A soft gripper needs 400 of these posts a year, each joining its crossbar to the robot adapter and sharing one air supply between two sides. Measured from the crossbar's top face, the bar offers an 8 mm bore through its 8 mm thickness and M4 threads 15 mm to either side of the axis; the adapter's seat ends at 88 mm, is 12 mm deep, has three flat walls 6.25 mm from the axis and a fourth side at 7.5 mm, with corners of 3 mm radius beside that fourth side and of 2 mm between the flat walls, and sends an M5 screw across at 82 mm, from one side. Three M5 air fittings with 3.5 mm threads and 7.8 mm sealing washers sit at 65 mm, one on each side and one at the back, at up to 120 kPa, and the arm's motion bends the post with about 1 N·m.

Bending is a minor matter here: 1 N·m gives less than 10 MPa even across the air ports. The fittings and the seat set the shape. I turn the post from 6061-T6 with a shank of 14.94 mm, then mill three flats 6.22 mm from the axis, from 58 mm up. They are 8.3 mm wide, enough for the 7.8 mm washers, and the same flats enter the adapter with 0.03 mm of play a side.

Three 4.2 mm holes meet on the axis at 65 mm and share the air. Each is tapped M5 for 4.8 mm, more than the fitting's 3.5 mm. The M5 cross thread at 82 mm is clear of them.

Below, a 7.94 mm pilot 4 mm long centres the post. The 5.5 mm foot spreads into two lobes with 4.5 mm screw holes, and a 2 mm radius blends it into the shank. The top has a centre hole, so that the tailstock can support the long shank in turning.

The part in build123d (millimetres):

```python
"""Stem."""

from math import radians, tan
from build123d import *

LEAD_IN = 0.5
DRILL_POINT = 140
PORT_D = 5
PORT_DRILL_D = 4.2
LOBE_X, LOBE_R, LOBE_BLEND_R = 15, 5, 3.5
PILOT_D, PILOT_L, PILOT_PLAY = 8, 4, 0.06  # anodising takes 0.02 of the play
STEM_D = 15
STEM_BLEND_R = 2
FOOT_T = 5.5
FOOT_R = 11
FOOT_HOLE_D = 4.5
STEM_H, MANIFOLD_Z, FLATS_Z, MANIFOLD_THREAD_L = 88, 65, 58, 4.8
CENTRE_L, CENTRE_ANGLE = 2.5, 60  # centre hole for the tailstock
SEAT_W = 12.5
SEAT_DEEP = 12
WRIST_SCREW_D = 5
FLAT = (SEAT_W - PILOT_PLAY) / 2
UP = (Align.CENTER, Align.CENTER, Align.MIN)
DOWN = (Align.CENTER, Align.CENTER, Align.MAX)


def outline(corners):
    """A face through (u, v) or (u, v, corner radius)."""
    with BuildSketch() as sketch:
        with BuildLine():
            Polyline([c[:2] for c in corners], close=True)
        make_face()
        for u, v, *radius in corners:
            if radius and radius[0]:
                fillet(sketch.vertices().sort_by_distance((u, v, 0))[0], radius[0])
    face = sketch.face()
    return face if face.normal_at().Z > 0 else -face


def both_sides(corners):
    """The corners of a right half, followed by their mirror images."""
    return [*corners, *((-u, *rest) for u, *rest in reversed(corners))]


def drilled(mouth, into, d, depth, point=True):
    """The room that a drill takes out."""
    tip = depth + point * d / 2 / tan(radians(DRILL_POINT / 2))
    with BuildPart() as hole:
        revolve(Plane.XZ * outline([(0, 0), (d / 2, 0), (d / 2, depth), (0, tip)]), Axis.Z)
    return Plane(mouth, z_dir=into) * hole.part


def foot_outline():
    with BuildSketch() as sketch:
        Circle(FOOT_R)
        SlotCenterToCenter(2 * LOBE_X, 2 * LOBE_R)
        fillet([v for v in sketch.vertices() if 1 < abs(v.X) < FOOT_R], LOBE_BLEND_R)
    return sketch.face()


STEM_PORTS = [(0, 1), (-1, 0), (1, 0)]


def stem_flats(radius=0, key_radius=0, play=0):
    """Three flats at the stem's top, where the fittings seal; they go into the adapter one way only."""
    return outline(both_sides([(FLAT + play, -STEM_D / 2, key_radius), (FLAT + play, FLAT + play, radius)]))


r = (STEM_D - PILOT_PLAY) / 2
with BuildPart() as stem:
    extrude(foot_outline(), FOOT_T, dir=(0, 0, 1))
    Cylinder(r, STEM_H, align=UP)
    fillet([e for e in stem.edges().filter_by(GeomType.CIRCLE) if abs(e.radius - r) < 0.01 and e.center().Z < STEM_H / 2], STEM_BLEND_R)
    Cylinder((PILOT_D - PILOT_PLAY) / 2, PILOT_L, align=DOWN)
    chamfer(stem.edges().group_by(Axis.Z)[0] + stem.edges().group_by(Axis.Z)[-1], LEAD_IN)
    with GridLocations(2 * LOBE_X, 0, 2, 1):
        Hole(FOOT_HOLE_D / 2)
    # Flats
    with BuildPart(mode=Mode.INTERSECT) as flats:
        Cylinder(2 * LOBE_X, 2 * FLATS_Z)
        extrude(stem_flats(), STEM_H)
        chamfer(flats.edges().group_by(Axis.Z)[-1], LEAD_IN)
    with Locations((0, 0, STEM_H)):
        Cone(0, CENTRE_L * tan(radians(CENTRE_ANGLE / 2)), CENTRE_L, align=DOWN, mode=Mode.SUBTRACT)
    # Air comes in from the back and leaves by a tee on each side; above it, the thread for the adapter's screw
    for x, y in STEM_PORTS:
        add(drilled((x * FLAT, y * FLAT, MANIFOLD_Z), (-x, -y, 0), PORT_DRILL_D, FLAT), mode=Mode.SUBTRACT)
        add(drilled((x * FLAT, y * FLAT, MANIFOLD_Z), (-x, -y, 0), PORT_D, MANIFOLD_THREAD_L, point=False), mode=Mode.SUBTRACT)
    with Locations((0, 0, STEM_H - SEAT_DEEP / 2)):
        Cylinder(WRIST_SCREW_D / 2, STEM_D, rotation=(0, 90, 0), mode=Mode.SUBTRACT)

result = stem.part
```
